- Turning body of an outer-rotor wheel motor: it joins two end covers, holds the magnets, closes their field and drives the tyre.
- Lengths run from the inboard end.
- Inboard cover: spigot 62.86 mm, ending at 6 mm, where it needs a stop.
- Magnets: 20 arcs, 60.94 mm over their backs, from 11.6 to 34.1 mm.
- Outboard cover: spigot 61.06 mm, from 34.4 to 38.1 mm; its flange rests on this part's end.
- Tyre: rubber, slid on from outboard and seated on 64.7 mm. From 2.3 to 10.3 mm it has 30 inward lobes of 4 mm radius; fitted, their tips lie at radius 32.45 and their roots at 33.2.
- 2 N m to the tyre; 120 N radial, 60 N sideways.
- The covers carry the bearings, and the air gap is only 0.4 mm.
- Splashed; 30,000 a year.

The ring closes the magnets' field, so it has to be steel. I turn it from 68 × 4 mm tube, which wastes far less metal than solid bar. Both cover seats, the magnet bore and the tyre seat are cut in one chucking, because the two bearings line up only as well as those seats do.

The bore is 61 mm, which leaves 1.85 mm of wall over the magnets. That runs the steel into saturation, but more wall would need a bigger tyre seat. At the inboard end the bore opens to 62.8 mm, and the step at 6 mm stops the cover.

A flange of 66.4 mm, 10.3 mm long, stops the tyre. Thirty scallops milled in it, 0.75 mm deep, take the lobes; a plain rim 2.3 mm wide closes them inboard. Under a scallop 1.05 mm of wall remains, the weakest place. The outboard end tapers by 0.7 mm so that the stretched tyre starts easily. Black zinc plate keeps off rust.

CAD program (CadQuery, mm):

```python
"""Rotor ring. Z is the axle and points outboard; the inboard end, from which the brief measures, lies at z = -21.5."""

import cadquery as cq

LEAD = 0.3  # chamfer on the flange's edges and at both mouths of the bore
MOTOR_D = 64.7
TYRE_W = 43
BACK_Z = -TYRE_W / 2
BEAD_Z = 19.2
LUGS = 30
FIRST_LUG = 90
FLANGE_D, MOUTH_D = 66.4, 62.8
RING_BORE, MOUTH_Z, RING_END_Z = 61, -15.5, 16.6
SPLINE_Z, SCALLOP_D, SCALLOP_DEPTH = -11.2, 8, 0.75  # a scallop under each lug drives a lobe in the tyre's bore
SCALLOP_R = FLANGE_D / 2 - SCALLOP_DEPTH + SCALLOP_D / 2


def ring_section():
    """Outside and bore of the rotor ring, each from the flange end."""
    r, flange, mouth, bore = MOTOR_D / 2, FLANGE_D / 2, MOUTH_D / 2, RING_BORE / 2
    outside = [(flange - LEAD, BACK_Z), (flange, BACK_Z + LEAD), (flange, SPLINE_Z - LEAD), (flange - LEAD, SPLINE_Z), (r, SPLINE_Z),
               (r, RING_END_Z - 1.4), (r - 0.7, RING_END_Z)]
    inside = [(mouth + LEAD, BACK_Z), (mouth, BACK_Z + LEAD), (mouth, MOUTH_Z), (bore, MOUTH_Z), (bore, RING_END_Z - LEAD), (bore + LEAD, RING_END_Z)]
    return outside, inside


outside, inside = ring_section()
ring = cq.Workplane("XZ").polyline(outside + inside[::-1]).close().revolve(360, (0, 0, 0), (0, 1, 0))
scallops = (
    cq.Workplane("XY", origin=(0, 0, -BEAD_Z))
    .polarArray(SCALLOP_R, FIRST_LUG, 360, LUGS)
    .cylinder(BEAD_Z + SPLINE_Z, SCALLOP_D / 2, centered=(True, True, False), combine=False)
)

result = ring.cut(scallops)
```
